The working depth of a pipetting head is set by an M5 thumb screw standing on a tray; this post holds that screw. The tray is 8 mm thick with an M8 hole right through, and nothing may project below it. Counting from the tray's top face, the screw's head rests on the post at 24.5 mm in its lowest setting, when the screw's thread reaches 6.5 mm below the face. It then rises by up to 26 mm. The screw carries a soft locking insert, 6 mm across, that has to enter the thread unharmed. The hand can press the head down with 100 N, up to 5 mm off the axis. Labware stands 8 mm from the axis. The deck is wiped with ethanol, and 900 posts are used a year.

I turn the post from 6061-T6 and anodise it black. An M8 stud, 7 mm long, stays inside the tray's thickness. A 10 mm flange seats on the tray, so a downward push goes into the face and not through the stud's thread. It leaves 3 mm to the labware.

Above the flange the post narrows to 7 mm, which leaves 1 mm of wall outside the M5 thread. The full 100 N, 5 mm off the axis, gives 5 MPa of compression and 20 MPa of bending there, far below the alloy's strength.

The M5 thread runs through post and stud, because the screw goes below the tray's face at its lowest setting. The mouth is chamfered by 0.7 mm to 6.4 mm across, wider than the locking insert, so the insert is squeezed in gradually. That leaves a rim 0.3 mm wide for the screw's head, at about 16 MPa under a centred push.

The part in OpenSCAD (millimetres):

```openscad
// Height post.

$fn = 96;

POST_H = 24.5;
POST_STUD = 7;
POST_MOUTH = 0.7;
POST_BORE = 5;
PITCH = 1.25;
eps = 0.01;

// Corners of a threaded stud under z = 0, with its chamfer and relief.
function stud(d, length) =
    let (root = d / 2 - 0.7 * PITCH, relief = d < 8 ? 1.5 : 2)
    [[0, -length], [root, -length], [d / 2, d / 2 - root - length],
     [d / 2, -relief], [root, -relief], [root, 0]];

// A half section of [radius, z] corners, revolved.
module turned(corners) {
    rotate_extrude() polygon(corners);
}

difference() {
    turned(concat(stud(8, POST_STUD),
        [[5, 0], [5, 2], [3.5, 3.5], [3.5, POST_H], [0, POST_H]]));

    // Through bore with its chamfered mouth
    turned([
        [0, -POST_STUD - eps],
        [POST_BORE / 2, -POST_STUD - eps],
        [POST_BORE / 2, POST_H - POST_MOUTH],
        [POST_BORE / 2 + POST_MOUTH + eps, POST_H + eps],
        [0, POST_H + eps]
    ]);
}
```
